- Covers and carries the camera and video transmitter of a 30 g quadcopter that often lands upside down.
- Datum: floor under the centre; x forward, z up, mm.
- Fixed to two posts at (0, ±18.4), top z 15.3, by 1.2 mm screws with 3 mm heads. Rubber grommets round them end at z 15.8, bore 2.5.
- Guard rings: radius 17.4 at (±23.5, ±22.6), top z 16.2. Leave their air free.
- Camera: lens front at x 21.0, z 24.3, looking 15° up; bezel 10.2 across, barrel 7, holder 8.6 square, board 11.5 wide, 11 long in all. No screws.
- Transmitter board: top face z 25.2, two 1.2 mm screws at x 5.2 and -8.6; its front edge presses the camera's back.
- Push button at (-4.2, 3.4), stem 1.8, flange top z 27.2.
- Aerial wire 1.2 leaves at the tail.
- Electronics give about 1.5 W.
- Total height under 40. 3,000 a year.

It takes the knocks when the craft lands on its back, so I mould it in PP with an even 0.8 mm skin: light, and able to flex and recover.

The shell is 49.6 mm long at the rim and rises to z 34. Scallops round the four guard rings leave a narrow body and two wings, 48.8 across. A spigot under each wing finds the grommet and seats on the post, so the screw clamps plastic on plastic. Two ribs stiffen each wing.

The camera needs no screws. Two arms from the roof close on its holder and snap round the barrel, small barbs keep it until the transmitter goes in, and that board then wedges it forward.

Bosses with 1.0 mm pilots take the transmitter's screws. A guide round the 2.1 mm button hole keeps the flange inside. Side windows and two roof vents let heat out.

Roof holes lie along the mould's pull. The windows and the lens opening need slides.

CAD program (FreeCAD, mm):

```python
"""Canopy."""

import math
import FreeCAD as App
import Part
from FreeCAD import Vector

DRAFT = 1
BOARD_PITCH = 26  # whoop board standard: four posts on a 26 mm square
POST_R = BOARD_PITCH / math.sqrt(2)
POST_D, POST_TOP, PILOT_D = 2.5, 15.3, 1
GROMMET_TOP = 15.8
RIM_Z, CANOPY_WALL, CAMERA_TILT = 16.4, 0.8, 15
SKIRT = 0.2  # the skin runs on so far under the rim, and is cut off there
CANOPY_ROWS = [(-27, 17.1, 2.3, 2.45), (-25.2, 18.7, 4, 4.5), (-21.5, 21.4, 5.1, 6.1), (-15.5, 25.3, 6.2, 7.7),
               (-9, 28.5, 7.6, 15), (-2, 31, 8.9, 34), (4, 32.5, 9.2, 33), (13, 33.7, 7.9, 9.9),
               (18.5, 34, 6.9, 7.2), (21.3, 33.1, 6.6, 6.9), (22.6, 31.3, 6.1, 6.4)]
CANOPY_STATIONS = [-27, -26.1, -24.8, -23, -20.7, -18, -15, -12, -9.5, -7, -4.5, -2, 0.5, 3, 5.5, 8, 10.5, 13, 15.5, 17.7, 19.4, 20.7, 21.7, 22.6]
NOSE_X, TAIL_X = CANOPY_ROWS[-1][0], CANOPY_ROWS[0][0]
SCALLOP_AT, SCALLOP_R, WING_TIP, WING_CORNER = (22, 25.2), 18.2, 24.4, 1.5
WING_BOSS_D, WING_SEAT_D, WING_SEAT_Z = 4.9, 3.3, 16.6
WING_RIB_T, WING_RIB_PITCH, WING_RIB = 0.75, 3, [(POST_R, RIM_Z - 0.3), (12, RIM_Z), (9, 20), (9, 25), (POST_R, 25)]  # two under each wing
WING_HOLE = 1.4  # clear of the screw, whose head draws the wing down on its post
CHIN_W, CHIN_H = 7.4, 0.9
WINDOW, WINDOW_CORNER = [(5.2, 28.7), (1.2, 28.3), (-2.9, 26.8), (0.2, 21.2), (4.8, 23)], 0.5
ROOF_VENT = [(11.3, 1.5), (10, 3.8), (8.3, 3.8), (9.6, 1.5)]  # the left one, in plan
AERIAL_HOLE_X, AERIAL_HOLE_D = -21.5, 1.8
CLIP_BARB, CLIP_BOTTOM, CLIP_RIB = 0.35, 20, 0.9
CHEEK_T, JAW_X, JAW_GRIP, JAW_BARB, JAW_RAMP = 0.8, 14.5, 0.05, 0.5, 1.1  # the camera's two clip arms
VTX_BOSSES, VTX_BOSS_D, VTX_PILOT_DEPTHS = [(5.2, 0), (-8.6, 0)], 2.6, (6.8, 3.8)
BUTTON_AT = (-4.2, 3.4)
BUTTON_D = 1.8
BUTTON_PLAY = 0.3
BUTTON_FLANGE_T = 0.6
BUTTON_GUIDE_D = 3.5
LENS_Z, LENS_D, LENS_PROUD, LENS_PLAY = 24.2, 10.2, 0.5, 0.1
BARREL_D = 7
HOLDER_W = 8.6
SENSOR_AT = 10.2
SENSOR_W = 11.5
SENSOR_T = 0.8
VTX_Z = 24.4
VTX_T = 0.8
VTX_TOP = VTX_Z + VTX_T
SWITCH_KEY_Z, SWITCH_KEY_H = 0.6, 0.8
BUTTON_Z = VTX_TOP + SWITCH_KEY_Z + SWITCH_KEY_H


def tan(degrees):
    return math.tan(math.radians(degrees))


def rod(d, z0, z1, at=(0, 0), taper=0.0):
    """An upright round from z0 to z1 that narrows by taper on its way."""
    height = abs(z1 - z0)
    base, up = Vector(*at, z0), Vector(0, 0, math.copysign(1, z1 - z0))
    if taper:
        return Part.makeCone(d / 2, d / 2 - height * tan(taper), height, base, up)
    return Part.makeCylinder(d / 2, height, base, up)


def prism(outline, axis, start, end):
    """An outline, given in the two other coordinates, extruded along an axis from start to end."""
    i = "xyz".index(axis)
    points = [Vector(*p[:i], start, *p[i:]) for p in outline]
    along = [0, 0, 0]
    along[i] = end - start
    return Part.Face(Part.makePolygon([*points, points[0]])).extrude(Vector(*along))


POSTS = {"front": (POST_R, 0), "rear": (-POST_R, 0), "left": (0, POST_R), "right": (0, -POST_R)}
LENS_X = NOSE_X - (LENS_Z - RIM_Z) * tan(CAMERA_TILT)
CAMERA = (App.Placement(Vector(LENS_X, 0, LENS_Z), App.Rotation(Vector(0, 1, 0), 90 - CAMERA_TILT))
          * App.Placement(Vector(0, 0, LENS_PROUD), App.Rotation()))  # it looks along its +z


def camera_x(depth, z):
    """Where a cross-section of the camera, so far behind the lens's face, passes the height z."""
    centre = CAMERA.multVec(Vector(0, 0, -depth))
    return centre.x - (z - centre.z) * tan(CAMERA_TILT)


def canopy_row(x):
    """Top, waist and rim at any station, on curves through the rows that never overshoot them."""
    rates = [[(v - u) / (b[0] - a[0]) for u, v in zip(a, b)] for a, b in zip(CANOPY_ROWS, CANOPY_ROWS[1:])]
    slopes = [rates[0], *([2 * p * q / (p + q) if p * q > 0 else 0 for p, q in zip(a, b)] for a, b in zip(rates, rates[1:])), rates[-1]]
    k = sum(x > row[0] for row in CANOPY_ROWS[1:-1])
    step = CANOPY_ROWS[k + 1][0] - CANOPY_ROWS[k][0]
    t = (x - CANOPY_ROWS[k][0]) / step
    return [(1 + 2 * t) * (1 - t) ** 2 * a + t * (1 - t) ** 2 * step * p + t * t * (3 - 2 * t) * b + t * t * (t - 1) * step * q
            for a, b, p, q in zip(CANOPY_ROWS[k], CANOPY_ROWS[k + 1], slopes[k], slopes[k + 1])][1:]


def canopy_point(x, t):
    """The skin at station x: t runs from the spine (0) over the waist (1) to the rim (2). Stations lean back like the nose."""
    top, waist, rim = canopy_row(x)
    high = top - RIM_Z + SKIRT
    lean = 0.42 * math.tanh((rim - waist) / (0.24 * high))
    shoulder = waist - 0.4 * lean * high
    crown = [(0, 1), (0.8 * shoulder, 1), (shoulder, 0.85), (waist, 0.45)]
    flare = [(waist, 0.45), (waist + 0.27 * lean * high, 0.18), (waist + 0.32 * lean * high + 0.06 * (rim - waist), 0.125), (rim, 0)]
    u = t if t <= 1 else t - 1
    weights = [(1 - u) ** 3, 3 * u * (1 - u) ** 2, 3 * u * u * (1 - u), u ** 3]
    y, rise = (sum(w * p[i] for w, p in zip(weights, crown if t <= 1 else flare)) for i in (0, 1))
    up = rise * high - SKIRT
    return Vector(x - up * tan(CAMERA_TILT), y, RIM_Z + up)


def canopy_section(x, wall):
    """One station of the skin, or of the room a wall inside it; it runs on below the rim."""
    across = Vector(1, 0, tan(CAMERA_TILT)).normalize()
    half = []
    for t in (0, 0.25, 0.5, 0.75, 1, 1.2, 1.4, 1.6, 1.8, 2):
        along = canopy_point(x + 0.05, t) - canopy_point(x - 0.05, t)
        normal = along.cross(canopy_point(x, t + 0.01) - canopy_point(x, t - 0.01)).normalize()
        flat = normal - across * normal.dot(across)
        half.append(canopy_point(x, t) - flat * (wall / flat.Length / max(flat.Length, 0.65)))
    half[0] = Vector(half[0].x, 0, half[0].z)
    points = [Vector(p.x, -p.y, p.z) for p in half[:0:-1]] + half
    foot = RIM_Z - 2
    feet = [Vector(x + 2 * tan(CAMERA_TILT), side * (half[-1].y + 0.1), foot) for side in (1, -1)]
    skin = Part.BSplineCurve()
    skin.interpolate(Points=points, Parameters=[float(i) for i in range(len(points))])
    return Part.Wire([skin.toShape(), *Part.makePolygon([points[-1], *feet, points[0]]).Edges])


def canopy_plan():
    """All that lies above the rim, less a scallop round each duct."""
    length, height = -2 * TAIL_X + 4, 20
    plan = Part.makeBox(length, 2 * WING_TIP, height, Vector(-length / 2, -WING_TIP, RIM_Z))
    plan = plan.cut([Part.makeCylinder(SCALLOP_R, height, Vector(i * SCALLOP_AT[0], j * SCALLOP_AT[1], RIM_Z))
                     for i in (-1, 1) for j in (-1, 1)])
    corners = [e for e in plan.Edges if abs(e.CenterOfMass.y) > WING_TIP - 0.1 and e.BoundBox.ZLength > height - 1]
    return plan.makeFillet(WING_CORNER, corners)


def canopy_body(wall=0.0):
    """The canopy as one solid, or with a wall, the room in it."""
    tail, nose = TAIL_X + 2 * wall, NOSE_X - wall
    sections = [canopy_section(tail + (x - TAIL_X) * (nose - tail) / (NOSE_X - TAIL_X), wall) for x in CANOPY_STATIONS]
    return Part.makeLoft(sections, True, False, False, 8)


def camera_clips():
    """Two arms hang from the roof. Their cheeks close by their draft on the holder's flats and stop the camera's board; their jaws snap
    round the barrel from below. Behind the board, a barb on each wall keeps the camera until the transmitter is screwed in."""
    roof, flat = max(row[1] for row in CANOPY_ROWS), HOLDER_W / 2
    lean, mouth = (roof - CLIP_BOTTOM) * tan(DRAFT / 2), BARREL_D / 2 - JAW_BARB
    edge, back = SENSOR_W / 2, camera_x(SENSOR_AT + SENSOR_T, VTX_TOP)
    front = JAW_X + CLIP_RIB
    cheek = prism([(flat, CLIP_BOTTOM), (flat + CHEEK_T, CLIP_BOTTOM), (flat + CHEEK_T + lean, roof), (flat - lean, roof)],
                  "x", front - SENSOR_AT, front)
    cheek = cheek.common(prism([(camera_x(SENSOR_AT, CLIP_BOTTOM), CLIP_BOTTOM), (front - lean, CLIP_BOTTOM), (front, roof),
                                (camera_x(SENSOR_AT, roof), roof)], "y", -edge, edge))
    jaw = prism([(mouth + JAW_RAMP / 2, CLIP_BOTTOM), (flat + CHEEK_T / 2, CLIP_BOTTOM), (flat + CHEEK_T / 2, roof),
                 (mouth - lean, roof), (mouth, CLIP_BOTTOM + JAW_RAMP / 2)], "x", JAW_X - lean, front)
    jaw = jaw.common(prism([(JAW_X, CLIP_BOTTOM), (front - lean, CLIP_BOTTOM), (front, roof), (JAW_X - lean, roof)], "y", -edge, edge))
    barb = prism([(back - 0.05, edge - CLIP_BARB), (back - 0.05, SENSOR_W), (back - CLIP_RIB - 0.1, SENSOR_W),
                  (back - CLIP_RIB - 0.1, edge + 0.1), (back - 0.25, edge - CLIP_BARB)], "z", CLIP_BOTTOM + 3.5, roof + 3.5)
    clip = cheek.multiFuse([jaw, barb]).removeSplitter()
    return clip.fuse(clip.mirror(Vector(0, 0, 0), Vector(0, 1, 0)))


def wing_ribs():
    height = 10
    foot = WING_RIB_T / 2
    head = foot + height * tan(DRAFT)
    ribs = []
    for x in (-WING_RIB_PITCH / 2, WING_RIB_PITCH / 2):
        rib = prism([(x - foot, GROMMET_TOP), (x + foot, GROMMET_TOP), (x + head, GROMMET_TOP + height), (x - head, GROMMET_TOP + height)],
                    "y", -WING_TIP, WING_TIP)
        for side in (-1, 1):
            ribs.append(rib.common(prism([(side * y, z) for y, z in WING_RIB], "x", -WING_RIB_PITCH, WING_RIB_PITCH)))
    return ribs


def canopy_inside():
    """Bosses and ribs, trimmed to the middle of the wall."""
    top = max(row[1] for row in CANOPY_ROWS)
    parts = [rod(VTX_BOSS_D, VTX_TOP, top, at, -DRAFT) for at in VTX_BOSSES]
    parts.append(rod(BUTTON_GUIDE_D, BUTTON_Z + BUTTON_FLANGE_T + BUTTON_PLAY, top, BUTTON_AT, -DRAFT))
    parts.append(camera_clips())
    for side in ("left", "right"):
        parts.append(rod(WING_BOSS_D, GROMMET_TOP, top, POSTS[side]))
        parts.append(rod(POST_D - 0.1, GROMMET_TOP, POST_TOP, POSTS[side], 5))  # a spigot that finds the grommet and seats on the post
    parts += wing_ribs()
    inside = parts[0].multiFuse(parts[1:]).removeSplitter()
    inside = inside.common(canopy_body(CANOPY_WALL / 2))
    nose = NOSE_X - CANOPY_WALL
    chin = prism([(nose + 0.1, RIM_Z - CHIN_H), (NOSE_X, RIM_Z - CHIN_H), (NOSE_X, RIM_Z), (nose, RIM_Z)], "y", -CHIN_W / 2, CHIN_W / 2)
    pilots = [rod(PILOT_D, VTX_TOP, VTX_TOP + depth, at, DRAFT / 2) for at, depth in zip(VTX_BOSSES, VTX_PILOT_DEPTHS)]
    return inside.fuse(chin).cut(pilots)


def canopy_roof_holes():
    """Holes along the pull: button, aerial, two vents, and the wing screws' seats."""
    top = max(row[1] for row in CANOPY_ROWS) + 1
    holes = [rod(BUTTON_D + BUTTON_PLAY, BUTTON_Z + BUTTON_FLANGE_T, top, BUTTON_AT), rod(AERIAL_HOLE_D, RIM_Z + 1, top, (AERIAL_HOLE_X, 0))]
    for side in (-1, 1):
        at = (0, side * POST_R)
        holes += [prism([(x, side * y) for x, y in ROOF_VENT], "z", top, top - 5),
                  rod(WING_SEAT_D, WING_SEAT_Z, RIM_Z + 5, at).fuse(rod(WING_HOLE, POST_TOP, WING_SEAT_Z, at))]
    return holes


def canopy_side_holes(reach=30):
    """Holes across the pull: the left window, the right window, and the lens hole with the jaws' bore behind it."""
    holes = []
    for side in (1, -1):
        window = prism(WINDOW, "y", side * VTX_BOSS_D, side * (VTX_BOSS_D + reach))
        holes.append(window.makeFillet(WINDOW_CORNER, [e for e in window.Edges if e.BoundBox.YLength > reach - 1]))
    for x, d, start, end in ((LENS_X - CANOPY_WALL / 2, LENS_D + LENS_PLAY, -LENS_D / 3, reach),
                             (JAW_X + CLIP_RIB / 2, BARREL_D - JAW_GRIP, -CLIP_RIB / 2 - 0.15, LENS_D / 2)):
        z = LENS_Z - (LENS_X - x) * tan(CAMERA_TILT)
        holes.append(Part.makeCylinder(d / 2, end - start, Vector(x + start, 0, z), Vector(1, 0, 0)))
    return holes


def make_canopy():
    canopy = canopy_body().common(canopy_plan())
    canopy = canopy.cut(canopy_body(CANOPY_WALL))
    canopy = canopy.fuse(canopy_inside())
    return canopy.cut(canopy_roof_holes() + canopy_side_holes()).removeSplitter()


result = make_canopy()
Part.show(result)
```
